- Base of the height adjuster for a mower's cutting motor.
- Datum: lead screw axis at x 0, y 0; housing bosses at z 0. Millimetres.
- Bosses with pilots for 4.2 screws at (±53,-6) and (±30,35).
- Two 8 mm guide shafts at (±34,0), feet at z 3, each held by an M4 screw from below.
- Lead screw's lower bearing, 6 × 13 × 5, from z 1.5 to 6.5.
- Gearmotor at (0,28), standing on z 3: 25 across, 7 mm pilot 2.5 long, M3 threads at x ±8.5. Its gears' teeth run below z -4, and one hub reaches z -0.5.
- The carriage's sleeves slide on the guides and must stop at z 7.4.
- Worst load: 250 N from the screw when the carriage jams at the top, pulled back through the guides.
- Dry, within a sealed housing.
- 30,000 a year.

Guides, screw and motor need fixed distances from each other, so one moulding in PA6-GF30 locates all of them. The base is a 3 mm plate, flat underneath where the gears run.

In a jam the screw presses down in the middle and each guide pulls up with 125 N, 34 mm away. Just outside the bearing's collar that gives 125 × 25 / 80 = 39 MPa if the full plate width shares it. The material bears this, but the sharing should be tested.

The bearing sits in an 18 mm collar with a seat of 12.92 mm, a light press, and rests on a shoulder 1.5 mm above the underside. Short sleeves, 14 mm across, hold the guides' feet upright. They end at 7.4 mm, so they are also the carriage's lower stop and need no extra part.

Two low ribs stiffen the plate from front to back. All raised features lie on one side of the parting.

CAD program (build123d, mm):

```python
"""Lift frame, drawn where it sits in the mower: the brief's datum lies here at x 0, y -98, z 141."""

import math
from build123d import *

SUB = Mode.SUBTRACT
SIDES = (-1, 1)
CLEAR = 4.5
GRIP = 0.04  # by which a moulded seat is tighter than its bearing, on the radius
CUT_LOW = 25.4
LIFT_Y = -98
GUIDE_X = 34
GUIDE_D = 8
SLEEVE_Z = 123
LIFT_PLATE_Z, LIFT_PLATE, LIFT_SCREWS = 141, 3, [(53, -104), (30, -63)]
GEAR_TEETH = 36
PINION_TEETH = 20
MODULE = 1
LIFT_MOTOR_Y, LIFT_MOTOR_HOLES = LIFT_Y + MODULE * (GEAR_TEETH + PINION_TEETH) / 2, 8.5
LOW_STOP_Z = CUT_LOW + SLEEVE_Z


def rect(width, length, radius=None, x=0, y=0):
    return [(x + u * width / 2, y + v * length / 2, *([radius] if radius else [])) for u, v in ((-1, -1), (1, -1), (1, 1), (-1, 1))]


def paired(half):
    """The corners or places of the left half, followed by those of the right."""
    return [*half, *((-p[0], *p[1:]) for p in reversed(half))]


def grown(corners, by):
    """An outline moved outward."""
    points = [Vector(c[0], c[1]) for c in corners]
    turn = math.copysign(1, sum(a.cross(b).Z for a, b in zip(points, points[1:] + points[:1])))
    moved = []
    for k, corner in enumerate(corners):
        a, b = (points[k] - points[k - 1]).normalized(), (points[(k + 1) % len(points)] - points[k]).normalized()
        p = points[k] + Vector(a.Y + b.Y, -a.X - b.X) * (turn * by / (1 + a.dot(b)))
        moved.append((p.X, p.Y, *(max(r + by * math.copysign(1, turn * a.cross(b).Z), 0.3) for r in corner[2:])))
    return moved


def outline(corners):
    """A closed wire of lines and tangent arcs."""
    points, bends = [Vector(c[0], c[1]) for c in corners], []
    for k, (p, corner) in enumerate(zip(points, corners)):
        a, b = points[k - 1] - p, points[(k + 1) % len(points)] - p
        half = math.radians(a.get_angle(b)) / 2
        if len(corner) < 3:
            bends.append([p])
            continue
        reach = min(corner[2] / math.tan(half), 0.48 * a.length, 0.48 * b.length)
        a, b, radius = a.normalized(), b.normalized(), reach * math.tan(half)
        bends.append([p + a * reach, p + (a + b).normalized() * (radius / math.sin(half) - radius), p + b * reach])
    return Wire([edge for k, bend in enumerate(bends) for edge in (Edge.make_line(bends[k - 1][-1], bend[0]), *([Edge.make_three_point_arc(*bend)] if bend[1:] else []))])


def profile(corners):
    """The (radius, z) section of a round piece, to be revolved about z."""
    return Plane.XZ * Face(outline(corners))


class Prism(BasePartObject):
    """An outline extruded from z0 to z1, narrowing on the way by the draft angle."""

    def __init__(self, corners, z0, z1, draft=0, on=Plane.XY, mode=Mode.ADD):
        foot = on.offset(z0) * outline(corners)
        if draft:
            solid = Solid.make_loft([foot, on.offset(z1) * outline(grown(corners, -abs(z1 - z0) * math.tan(math.radians(draft))))], ruled=True)
        else:
            solid = Solid.extrude(Face(foot), on.z_dir * (z1 - z0))
        super().__init__(solid, mode=mode)


class Peg(BasePartObject):
    """A round of diameter d at z0 that runs to z1, narrowing on the way by the draft angle."""

    def __init__(self, d, z0, z1, draft=0, on=Plane.XY, mode=Mode.ADD):
        foot, height = Plane(on.offset(z0).origin, on.x_dir, on.z_dir * math.copysign(1, z1 - z0)), abs(z1 - z0)
        solid = Solid.make_cone(d / 2, d / 2 - height * math.tan(math.radians(draft)), height, foot) if draft else Solid.make_cylinder(d / 2, height, foot)
        super().__init__(solid, mode=mode)


class Bore(BasePartObject):
    """A stepped bore through (radius, z) points."""

    def __init__(self, steps, mode=SUB):
        super().__init__(Solid.revolve(profile([(0, steps[0][1]), *steps, (0, steps[-1][1])]), 360, Axis.Z), mode=mode)


top = LIFT_PLATE_Z + LIFT_PLATE
with BuildPart() as frame:
    Prism(paired([(60, LIFT_Y - 14, 7), (60, LIFT_Y + 4, 7), (34, LIFT_MOTOR_Y + 15, 7)]), LIFT_PLATE_Z, top)
    with Locations(*paired([(GUIDE_X, LIFT_Y)])):
        Peg(GUIDE_D + 6, top, LOW_STOP_Z, 1)
        Peg(GUIDE_D + 0.05, top, LOW_STOP_Z, mode=SUB)
        Peg(CLEAR, LIFT_PLATE_Z, top, mode=SUB)
    with Locations((0, LIFT_Y)):
        Peg(18, top, top + 3.5, 1)
        Bore([(5.3, LIFT_PLATE_Z), (5.3, top - 1.5), (6.5 - GRIP, top - 1.5), (6.5 - GRIP, top + 3.2), (6.8, top + 3.5)])
    with Locations((0, LIFT_MOTOR_Y)):
        Peg(7.1, LIFT_PLATE_Z, top, mode=SUB)
        with Locations(*paired([(LIFT_MOTOR_HOLES, 0)])):
            Peg(3.4, LIFT_PLATE_Z, top, mode=SUB)
    with Locations(*paired(LIFT_SCREWS)):
        Peg(CLEAR, LIFT_PLATE_Z, top, mode=SUB)
    for side in SIDES:
        Prism(rect(2.2, 50, x=side * 20, y=LIFT_Y + 14), top, top + 4, 1)

result = frame.part
```
